This part carries a mesh-head electronic drum pad (60,000 a year) beside a rack rod and takes 100 N strokes anywhere. Heights are from its underside, x from the head's axis toward the rod. The mesh bears on a 163 mm circle at 55; its ring, 166 to 179 mm across, hangs at 38 in a hoop 202 mm across, whose lower edge is also at 38; the bolts draw both down by up to 7. Five M5 bolts stand on radius 95, from 36° every 72°, ending at 18. A rubber cover grips a 220 mm rim at 48 to 60. A 51 mm wide steel U, 2.5 thick, spans heights 5 to 44, with M4 screws at x 114.5, y ±20.5 above and x 100.5, y ±19 below. It holds a 34 mm wide jaw, a nut plate at x 144.5 to 150.5, and springs from x 110.5, y ±11.5. Sensor screws: x -62.8, y ±20.4, height 33.5. Jack: at 72°, height 17, neck 9.5, body 16 x 19 x 25. Two 1.2 mm leads run to it from the sensor, side by side. Air must escape below.

A far-rim stroke puts over 20 N m into the bracket's screws, so the shape is built round that path. I mould it in black ABS with walls of about 3 mm, because one moulding can hold every seat. An inner wall with a 1.4 mm rounded edge bears the mesh, and an outer wall forms the rim. Ribs 1.4 mm thick cross the trough between them; toward the bracket, six stays of 2.2 mm do so. All run up the outer wall as gussets, with 3 mm rounding at the root, where the stress gathers.

Two cheeks flank the bracket. Their heels take the lower leg's push, and ribs and keys guide jaw and nut plate. Holes for headed M5 inserts open downward, so the bolts pull the heads onto their seats. The M4 lugs stop 0.1 mm short of the steel, which leaves the clamping to the brass.

A 70 mm opening lets air out. The jack sits on a flat between two ribs that stop it turning, behind an arch for the plug.

The part in build123d (millimetres):

```python
"""Body."""

from math import atan2, cos, degrees, radians, sin, tan
from build123d import *

UP = (Align.CENTER, Align.CENTER, Align.MIN)
DOWN = (Align.CENTER, Align.CENTER, Align.MAX)
DRAFT, RIB_DRAFT = 1, 0.5  # degrees
M4_INSERT, M5_INSERT = (4, 8.2, 5.6, 6.3, 7.1, 0.8), (5, 9.5, 6.4, 7.1, 7.9, 1.1)
WALL = 3
WALL_R, WALL_Z = 109.5, 29  # lower edge of the outer wall
BEAD_R, BEAD_Z, BODY_H = 110.6, 59, 60  # bead that holds the rim cover
PAD_ANGLE = 16  # to each side of the bracket the bead is left out
FOOT_R = (78, 88)  # flat ring underneath
VENT_R, VENT_Z, VENT_H = 35, 5, 27  # central wall round the air opening
EDGE_R, EDGE_T, EDGE_Z, EDGE_ROUND = 81.5, 2.6, 55, 1.4  # inner wall, the bearing edge of the head
RIB_PITCH, RIB_T, RIB_Z, TROUGH_Z = 18, 1.4, (25, 34), 31
GUSSET_R, GUSSET_Z, GUSSET_ROUND = 103.5, 50, 3  # outside the hoop, the trough's ribs run up the wall
STAY_T, STAY_Y = 2.2, (-27.5, -14.5, -5, 5, 14.5, 27.5)  # stays carry the clamp's moment across the trough
NOTCH_R = 45
NOTCH_W = 2.1
NOTCH_Z = 22
BOLTS, BOLT_R = 5, 95
BOSS_D, BOSS_Z = 19, 8
INSERT_Z, NECK_D = 18, 13.5  # head of the M5 insert, and the boss round it
POST_R, POST_D, PILOT_D, PILOT_H = 66, 8, 2.2, 10  # posts for 2.9 screws
POST_X, POST_Y = POST_R * cos(radians(RIB_PITCH)), POST_R * sin(radians(RIB_PITCH))
CHEEK_Y, CHEEK_T, CHEEK_X, CHEEK_Z = 25.8, 3.8, 155, (4, 46)
PLATE_T = 1.5
TAPE_T = 1.5
BRASS_T = 0.3
CERAMIC_T = 0.2
CUSHION_H = 10
CUSHION_SQUEEZE = 2  # of both layers together, between ceramic and mesh
PIEZO_Z = EDGE_Z - (2 * CUSHION_H - CUSHION_SQUEEZE) - BRASS_T - CERAMIC_T
SENSOR_POST_Z = PIEZO_Z - TAPE_T - PLATE_T
JACK_ANGLE, JACK_Z, JACK_R, PANEL_T, TUNNEL_W = 72, 17, 77.5, 3.5, 20  # JACK_R: its seat inside the inner wall
JACK_BODY = (16, 19, 25)
JACK_HOLE_D = 9.7
STEEL_T = 2.5
BRACKET_Z = (5, 44)
CLAMP_Z = sum(BRACKET_Z) / 2
TOP_SCREW = (114.5, 20.5)
LOW_SCREW, LOW_LEG_X, HEEL_Y = (100.5, 19), 94.5, 12  # the lower leg's end butts on a heel of the body
LUG_D = 11
LUG_WEB = 5
LUG_LEAD = 0.6
INSERT_PROUD = 0.1
KEY_X = 147
KEY_Y = 22
KEY_H = 2 * (WALL_Z - CLAMP_Z)
JAW_W = 34
JAW_PLAY = 0.4
GUIDE_X, GUIDE_T, GUIDE_Z = (132.8, 142.8), 1.8, (9, 40)  # ribs on the cheeks: one guides the jaw, one keeps the nut plate
SPRING_X = 110.5
SPRING_Y = 11.5
TONGUE_H = 5.2
TONGUE_L = 6
TONGUE_T = 1.8


def lean(height, angle=DRAFT):
    return height * tan(radians(angle))


def both_sides(x, y):
    return [(x, y), (x, -y)]


def outline(corners):
    """A face from (x, y) corners; a third figure rounds that corner."""
    with BuildSketch() as face:
        Polygon(*[c[:2] for c in corners], align=None)
        for x, y, radius in [c for c in corners if len(c) == 3]:
            fillet(face.vertices().sort_by_distance((x, y, 0))[0], radius)
    return face.sketch


def turned(corners, arc=360):
    """A solid of revolution from (r, z) corners."""
    with BuildPart() as solid:
        with BuildSketch(Plane.XZ):
            add(outline(corners))
        revolve(axis=Axis.Z, revolution_arc=arc)
    return solid.part


def peg(d, z0, z1, angle=DRAFT):
    """A drafted boss or core pin, d across at z0 and wider toward z1."""
    return turned([(0, z0), (d / 2, z0), (d / 2 + lean(abs(z1 - z0), angle), z1), (0, z1)])


def disc(d, height, bore=0, align=UP):
    with BuildPart() as part:
        Cylinder(d / 2, height, align=align)
        if bore:
            Hole(bore / 2)
    return part.part


def insert_hole(size, depth):
    """A tapered hole for a heat-set insert, from its head at z = 0 downward; it runs through and leaves the melt room."""
    _, length, hole, _, head_d, head_t = size
    return peg(hole - 2 * lean(depth - length / 2, RIB_DRAFT), -depth, 0, RIB_DRAFT) + disc(head_d, head_t, align=DOWN)


def tunnel(width, panel):
    """An arch for the plug, open below, that ends this far outside the jack's seat."""
    foot, top = width / 2 + lean(JACK_Z + width / 2), JACK_Z + width / 2
    with BuildPart() as arch:
        with BuildSketch(Plane.YZ):
            add(outline([(-foot, -1), (foot, -1), (width / 2, top, width / 2 - 1), (-width / 2, top, width / 2 - 1)]))
        extrude(amount=BEAD_R)
        split(bisect_by=Plane(JACK_SEAT).offset(panel))
    return arch.part.rotate(Axis.Z, JACK_ANGLE)


def port(r):
    """The hole for the jack's neck through the inner wall, out to radius r."""
    return peg(JACK_HOLE_D, JACK_R - 0.5, r, RIB_DRAFT).moved(Rot(0, 0, JACK_ANGLE) * Pos(0, 0, JACK_Z) * Rot(0, 90, 0))


BOLT_PLACES = [Rot(0, 0, (k + 0.5) * 360 / BOLTS) * Pos(BOLT_R, 0) for k in range(BOLTS)]
BOLT_INSERTS = [place * Pos(0, 0, INSERT_Z) * Rot(180, 0, 0) for place in BOLT_PLACES]
BRACKET_SEATS = [Pos(x, y, BRACKET_Z[1]) for x, y in both_sides(*TOP_SCREW)] + [Pos(x, y, BRACKET_Z[0]) * Rot(180, 0, 0) for x, y in both_sides(*LOW_SCREW)]
BRACKET_INSERTS = [seat * Pos(0, 0, -STEEL_T) for seat in BRACKET_SEATS]
SENSOR_POSTS = [Pos(x, y, SENSOR_POST_Z) for x, y in both_sides(-POST_X, POST_Y)]
JACK_SEAT = Pos(JACK_R, 0, JACK_Z) * Rot(0, 90 + RIB_DRAFT, 0)  # leans with the wall's draft
SPRING_SEATS = [Pos(x, y, CLAMP_Z) * Rot(0, 90, 0) for x, y in both_sides(SPRING_X, SPRING_Y)]


def blades(thickness, places, corners):
    """Drafted ribs that run outward from their places, trimmed to a turned outline."""
    top = max(corner[1] for corner in corners)
    with BuildPart() as blade:
        with BuildSketch(Plane.XY.offset(top)):
            Rectangle(WALL_R, thickness, align=(Align.MIN, Align.CENTER))
        extrude(amount=-top, taper=-RIB_DRAFT)
    return [place * blade.part & turned(corners) for place in places]


def make_ribs():
    """Ribs across the floor and the trough; toward the clamp they are stouter."""
    middle, wall = EDGE_R - EDGE_T / 2, WALL_R - WALL + 1
    floor = [(VENT_R + 1, 1), (middle, 1), (middle, RIB_Z[1]), (VENT_R + 1, RIB_Z[0])]
    trough = [(middle, 1), (wall + 1, 1), (wall + 1, GUSSET_Z), (wall, GUSSET_Z), (GUSSET_R, TROUGH_Z, GUSSET_ROUND), (middle, TROUGH_Z)]
    plain = [Rot(0, 0, angle) for angle in range(2 * RIB_PITCH, 360 - RIB_PITCH, RIB_PITCH) if angle != JACK_ANGLE]
    with BuildPart() as ribs:
        add(blades(RIB_T, plain, floor) + blades(STAY_T, [Rot(0, 0, k * RIB_PITCH) for k in (-1, 0, 1)], floor))
        add(blades(RIB_T, plain, trough) + blades(STAY_T, [Pos(0, y) for y in STAY_Y], trough))
        # notched for the leads
        inner, outer = NOTCH_R - NOTCH_W / 2, NOTCH_R + NOTCH_W / 2
        notch = turned([(inner, NOTCH_Z), (outer, NOTCH_Z), (outer + lean(BODY_H - NOTCH_Z), BODY_H), (inner - lean(BODY_H - NOTCH_Z), BODY_H)], 180 - JACK_ANGLE - RIB_PITCH)
        add(notch, rotation=(0, 0, JACK_ANGLE + RIB_PITCH / 2), mode=Mode.SUBTRACT)
    return ribs.part


def make_jack_seat():
    """A flat on the inner wall, between two ribs that keep the jack from turning."""
    width, top = JACK_BODY[1] + 0.8, JACK_Z + TUNNEL_W / 2
    with BuildPart() as seat:
        with BuildSketch(Plane.XY.offset(top)):
            with Locations((JACK_R + lean(top - JACK_Z, RIB_DRAFT), 0)):
                Rectangle(2 * WALL, width + 2 * RIB_T)
                Rectangle(WALL, width, align=(Align.MAX, Align.CENTER), mode=Mode.SUBTRACT)
        extrude(amount=-top, taper=-RIB_DRAFT)
    return seat.part.rotate(Axis.Z, JACK_ANGLE)


def make_room():
    """The hollow of the body, less all that stands in it."""
    edge_in, flare = EDGE_R - EDGE_T, lean(EDGE_Z, RIB_DRAFT)
    with BuildPart() as room:
        add(turned([
            (0, VENT_H), (VENT_R + EDGE_T, VENT_H, 1), (VENT_R + WALL, VENT_Z + WALL, 1.5), (edge_in - flare, WALL, 1.5),
            (edge_in, EDGE_Z, 1), (EDGE_R, EDGE_Z, EDGE_ROUND), (EDGE_R + flare, WALL, 1), (FOOT_R[1] - 1.5, WALL, 1),
            (WALL_R - WALL, WALL_Z + 1, 2), (WALL_R - WALL + lean(BODY_H - WALL_Z), BODY_H + 1), (0, BODY_H + 1)]))
        add([make_ribs(), make_jack_seat(), tunnel(TUNNEL_W + 5, 2)], mode=Mode.SUBTRACT)
        with Locations(*BOLT_PLACES):
            add(peg(BOSS_D - 1, INSERT_Z + WALL, 0) + peg(NECK_D, TROUGH_Z, INSERT_Z), mode=Mode.SUBTRACT)
        with Locations(*both_sides(*LOW_SCREW)):
            add(peg(LUG_D - 0.5, TROUGH_Z, 0), mode=Mode.SUBTRACT)
        with Locations(*SENSOR_POSTS):
            add(peg(POST_D, 0, -SENSOR_POST_Z), mode=Mode.SUBTRACT)
    return room.part


def make_lug(x, y, z):
    """A boss for a bracket screw, tied to wall and cheek by ribs; the bracket's leg rides up its chamfer."""
    with BuildPart() as lug:
        with BuildSketch(Plane.XY.offset(z)):
            with Locations((x, y)):
                Circle(LUG_D / 2)
                Rectangle(LUG_D, LUG_WEB, degrees(atan2(y, x)), align=(Align.MAX, Align.CENTER))
                Rectangle(LUG_WEB, CHEEK_Y + 2 - y, align=(Align.CENTER, Align.MIN))
        extrude(amount=WALL_Z - z, taper=-RIB_DRAFT)
        chamfer(lug.faces().sort_by_distance((x, y, z))[0].edges(), LUG_LEAD)
    return lug.part


def make_cheek():
    """One cheek of the bracket, with its ribs, key, heel and lugs."""
    with BuildPart() as cheek:
        with BuildSketch(Plane.XY.offset(WALL_Z)) as plan:
            with Locations((FOOT_R[0], CHEEK_Y)):
                RectangleRounded(CHEEK_X - FOOT_R[0], CHEEK_T, 1.8, align=Align.MIN)
        for z in CHEEK_Z:
            extrude(plan.sketch, amount=z - WALL_Z, taper=DRAFT)
        fillet(cheek.edges().group_by(Axis.Z)[0] + cheek.edges().group_by(Axis.Z)[-1], 1.2)
        with BuildSketch(Plane.XY.offset(WALL_Z)) as guides:
            with Locations(*[(x, JAW_W / 2 + JAW_PLAY) for x in GUIDE_X]):
                Rectangle(GUIDE_T, CHEEK_Y + 2 - JAW_W / 2, align=(Align.CENTER, Align.MIN))
        for z in GUIDE_Z:
            extrude(guides.sketch, amount=z - WALL_Z, taper=RIB_DRAFT)
        with BuildSketch(Plane.XY.offset(WALL_Z)):  # key
            with Locations((KEY_X, KEY_Y)):
                Rectangle(GUIDE_T, CHEEK_Y + 2 - KEY_Y, align=(Align.CENTER, Align.MIN))
        extrude(amount=-KEY_H, taper=RIB_DRAFT)
        with BuildSketch(Plane.XY.offset(BRACKET_Z[0])):  # heel
            with Locations((LOW_LEG_X, HEEL_Y)):
                Rectangle(WALL, CHEEK_Y + 2 - HEEL_Y, align=(Align.MAX, Align.MIN))
        extrude(amount=WALL_Z - BRACKET_Z[0], taper=-RIB_DRAFT)
        inset = STEEL_T + INSERT_PROUD
        add([make_lug(*TOP_SCREW, BRACKET_Z[1] - inset), make_lug(*LOW_SCREW, BRACKET_Z[0] + inset)])
    return cheek.part


def make_spring_seat():
    """A rib with a tongue, onto which a spring is pushed."""
    half = WALL_Z - CLAMP_Z
    with BuildPart() as seat:
        with BuildSketch(Plane.XY.offset(half)):
            Rectangle(3 * WALL, STAY_T, align=(Align.MAX, Align.CENTER))
        extrude(amount=-2 * half, taper=RIB_DRAFT)
        with BuildSketch(Plane.XZ):
            SlotOverall(2 * TONGUE_L, TONGUE_H)
        extrude(amount=TONGUE_T / 2, both=True)
    return seat.part


flare = lean(BEAD_Z - WALL_Z)
with BuildPart() as body:
    add(turned([
        (VENT_R, BODY_H), (VENT_R, VENT_H), (VENT_R + 0.4, VENT_Z, 3), (FOOT_R[0], 0), (FOOT_R[1], 0, 4), (WALL_R, WALL_Z, 1.5),
        (WALL_R + flare, BEAD_Z), (BEAD_R, BEAD_Z), (WALL_R + flare, BODY_H)]))
    # over the bracket the wall leans inward and has no bead
    with Locations(Rot(0, 0, -PAD_ANGLE)):
        add(turned([(BOLT_R, WALL_Z), (BEAD_R + 1, WALL_Z), (BEAD_R + 1, BODY_H), (BOLT_R, BODY_H)], 2 * PAD_ANGLE), mode=Mode.SUBTRACT)
        add(turned([(BOLT_R, WALL_Z), (WALL_R + 2 * flare, WALL_Z), (WALL_R + flare, BODY_H), (BOLT_R, BODY_H)], 2 * PAD_ANGLE))
    cheek = make_cheek()
    add([cheek, cheek.mirror(Plane.XZ)])
    with Locations(*BOLT_PLACES):
        add(turned([(0, BOSS_Z), (BOSS_D / 2, BOSS_Z, 1), (BOSS_D / 2 + lean(WALL_Z - BOSS_Z), WALL_Z), (0, WALL_Z)]))
    with Locations(*[seat.position for seat in SPRING_SEATS]):
        add(make_spring_seat())
    add(make_room(), mode=Mode.SUBTRACT)
    with Locations(*BOLT_PLACES):  # cored from below
        add(peg(BOSS_D - 2 * WALL, INSERT_Z, 0), mode=Mode.SUBTRACT)
    with Locations(*BOLT_INSERTS):  # set from below, so that the bolts pull the inserts' heads onto their seats
        add(insert_hole(M5_INSERT, TROUGH_Z - INSERT_Z), mode=Mode.SUBTRACT)
    with Locations(*BRACKET_INSERTS):
        add(insert_hole(M4_INSERT, TROUGH_Z - BRACKET_Z[0] - STEEL_T), mode=Mode.SUBTRACT)
    with Locations(*SENSOR_POSTS):  # pilot holes above, cored from below
        add([peg(PILOT_D, -PILOT_H, 0, RIB_DRAFT), peg(POST_D / 2, -PILOT_H - 2, -SENSOR_POST_Z)], mode=Mode.SUBTRACT)
    add(tunnel(TUNNEL_W, PANEL_T) + port(WALL_R), mode=Mode.SUBTRACT)

result = body.part
```
